Four of these carry the two axles of a 40 g toy car below its deck, so 400,000 are needed a year. The deck is a plastic plate 2 mm thick with pilot holes at 5 mm pitch in a row 2.5 mm in from its side edge. The fixing is one 2.3 mm screw with a 4.8 mm flange, driven from above.

Measured from the deck's top face, a 2 mm steel axle turns 6.4 mm down, at up to 545 rpm and with as little friction as possible. Builders also want a second axle height, nearer the deck. A motor's end face stands 5 mm in from the edge, and a gear hub runs 1 mm outside it. Each wheel can push the axle up with 16 N, or press inward on the bracket at the axle with 15 N. Children handle the part and fit it without measuring.

One screw alone would let the part swivel, so I make an angle whose leg is pushed against the deck's edge. The edge squares it up and props it against inward pushes.

It is 0.6 mm DC01 strip from a progressive die, tumbled and nickel plated. The foot is 9 mm wide and reaches 4.9 mm in from the edge, just short of the motor. It has two 2.4 mm holes at the deck's pitch, and either can take the screw.

The leg tapers to a round tip of 2.3 mm radius. Its 2.15 mm hole at 6.4 mm is the bearing itself, with 0.15 mm of play. The spare hole at 3.2 mm just clears the underside of the deck.

That spare hole is also the weak place. With 15 N at the axle, the steel beside it reaches about 160 MPa, against a typical yield near 200 MPa.

CAD program (FreeCAD, mm):

```python
"""Bracket. Origin under the foot, between its holes; the leg hangs down at +y."""

import math
import FreeCAD as App
import Part
from FreeCAD import Vector

PLATE_W = 38
GRID = 5
EDGE_ROW = 16.5
SHEET, BEND_R = 0.6, 0.3
BRACKET_W, FOOT_HOLE, FOOT_MARGIN, FOOT_CORNER = 9, 2.4, 2.4, 0.3
LEG_IN = PLATE_W / 2 - EDGE_ROW  # the leg is pushed against the plate's edge, which props it and keeps it from turning
AXLE_DROP, SPARE_DROP = 6.4, 3.2  # the leg's two holes, below the plate's top face; both clear the plate, and this car uses the lower
AXLE_HOLE, LEG_TIP_R, LEG_SHOULDER = 2.15, 2.3, 0.8


def polar(radius, degrees):
    return radius * math.cos(math.radians(degrees)), radius * math.sin(math.radians(degrees))


def leg_flank():
    """Where the leg's slanted edge runs into its round tip."""
    across, down = BRACKET_W / 2, AXLE_DROP - LEG_SHOULDER
    x, z = polar(LEG_TIP_R, math.degrees(math.atan2(down, across) - math.acos(LEG_TIP_R / math.hypot(across, down))))
    return x, z - AXLE_DROP


outside = LEG_IN + SHEET

# Bent sheet: the foot and the top of the leg
bend = Vector(-BRACKET_W / 2, LEG_IN - BEND_R, -BEND_R)
inner = [bend + Vector(0, *polar(BEND_R, a)) for a in (90, 45, 0)]
outer = [bend + Vector(0, *polar(BEND_R + SHEET, a)) for a in (0, 45, 90)]
foot_end = [Vector(-BRACKET_W / 2, -FOOT_MARGIN, z) for z in (SHEET, 0)]
shoulder = [Vector(-BRACKET_W / 2, y, -LEG_SHOULDER) for y in (LEG_IN, outside)]
angle = Part.Wire([
    Part.makeLine(foot_end[1], inner[0]),
    Part.Arc(*inner).toShape(),
    Part.makeLine(inner[2], shoulder[0]),
    Part.makeLine(shoulder[0], shoulder[1]),
    Part.makeLine(shoulder[1], outer[0]),
    Part.Arc(*outer).toShape(),
    Part.makeLine(outer[2], foot_end[0]),
    Part.makeLine(foot_end[0], foot_end[1]),
])
bracket = Part.Face(angle).extrude(Vector(BRACKET_W, 0, 0))

corners = [
    e for e in bracket.Edges
    if abs(e.CenterOfMass.y + FOOT_MARGIN) < 1e-3 and abs(abs(e.CenterOfMass.x) - BRACKET_W / 2) < 1e-3
]
bracket = bracket.makeFillet(FOOT_CORNER, corners)
for x in (-GRID / 2, GRID / 2):
    bracket = bracket.cut(Part.makeCylinder(FOOT_HOLE / 2, SHEET, Vector(x, 0, 0)))

# Tapered leg with its round tip
flank = leg_flank()
right = Vector(flank[0], LEG_IN, flank[1])
left = Vector(-flank[0], LEG_IN, flank[1])
sides = Part.makePolygon([
    right,
    Vector(BRACKET_W / 2, LEG_IN, -LEG_SHOULDER),
    Vector(-BRACKET_W / 2, LEG_IN, -LEG_SHOULDER),
    left,
])
tip = Part.Arc(left, Vector(0, LEG_IN, -AXLE_DROP - LEG_TIP_R), right).toShape()
leg = Part.Face(Part.Wire(sides.Edges + [tip])).extrude(Vector(0, SHEET, 0))
for drop in (AXLE_DROP, SPARE_DROP):
    leg = leg.cut(Part.makeCylinder(AXLE_HOLE / 2, SHEET, Vector(0, LEG_IN, -drop), Vector(0, 1, 0)))

result = bracket.fuse(leg).removeSplitter()
Part.show(result)
```
